A floor washer stops when its dirty-water tank is full. It notices this when water joins a level electrode to a common one. Please design the level electrode; each tank has one on the left and one on the right.

Heights are from the floor, with the machine upright. The electrode hangs through a 2.9 mm bore in the plastic lid, which holds it from 392 to 410.5 mm. It must touch water at 293 mm. Above the lid, a flat cover lies at 417.5 mm. The current leaves to the rear: a sprung contact pin in the body meets the electrode end on, 40.8 mm behind the bore and at 416 mm, each time the tank is pushed in. A slot 3.1 mm wide leads there.

The water carries detergent, salt and grit, and users wipe the electrode clean. 600,000 a year.

One piece of wire can be probe, conductor and contact at once, so no joint sits in the wet. I use 304 stainless, which stands detergent and wiping, cut to length and bent once.

The wire is 3 mm. That makes it a light press fit in the 2.9 mm bore, and it fills the 3.1 mm slot closely enough to stay in line with the pin. It also keeps the 99 mm that hang below the lid straight when someone wipes them.

From its tip at 293 mm it rises 123 mm to a centre line at 416 mm, then runs 40.8 mm to the rear. Its upper side there is at 417.5 mm, right under the cover, so the pin's push can't lift it. The bend has a 4.5 mm radius on the centre line, one and a half times the wire, and starts above the lid's bore. The square-cut end is the contact face. The lower tip has a 0.3 mm chamfer all round, which narrows its face to 2.4 mm: a sharp 3 mm end would have no lead into the 2.9 mm bore and would shave the plastic, and its edge could cut a finger that wipes it. For the same reasons I have the wire deburred at both ends. Left and right are the same part.

CAD program (CadQuery, mm):

```python
"""Electrode."""

import cadquery as cq


def both(places):
    """These places, and their mirror images across x = 0."""
    return [(side * p[0], *p[1:]) for p in places for side in (1, -1)]


LID_TOP = 417.5
ELECTRODES, FULL_Z, PIN_Z = [*both([(35.5, 16.5, -24.3)]), (26, -13, -26)], 293, LID_TOP - 1.5  # x, y, and y of the end that meets its pin
ELECTRODE_D, ELECTRODE_BEND, ELECTRODE_TIP = 3, 4.5, 0.3  # ELECTRODE_TIP: chamfer that leads into the lid's bore
SIDE_REACH, COMMON_REACH = [y - end for _, y, end in ELECTRODES[1:]]
reach = SIDE_REACH

way = (
    cq.Workplane("YZ")
    .moveTo(0, FULL_Z)
    .lineTo(0, PIN_Z - ELECTRODE_BEND)
    .tangentArcPoint((-ELECTRODE_BEND, PIN_Z), relative=False)
    .lineTo(-reach, PIN_Z)
)
wire = (
    cq.Workplane("XY", origin=(0, 0, FULL_Z))
    .circle(ELECTRODE_D / 2)
    .sweep(way)
    .faces("<Z")
    .edges()
    .chamfer(ELECTRODE_TIP)  # the lower tip; both ends free of burrs
)

result = wire
```
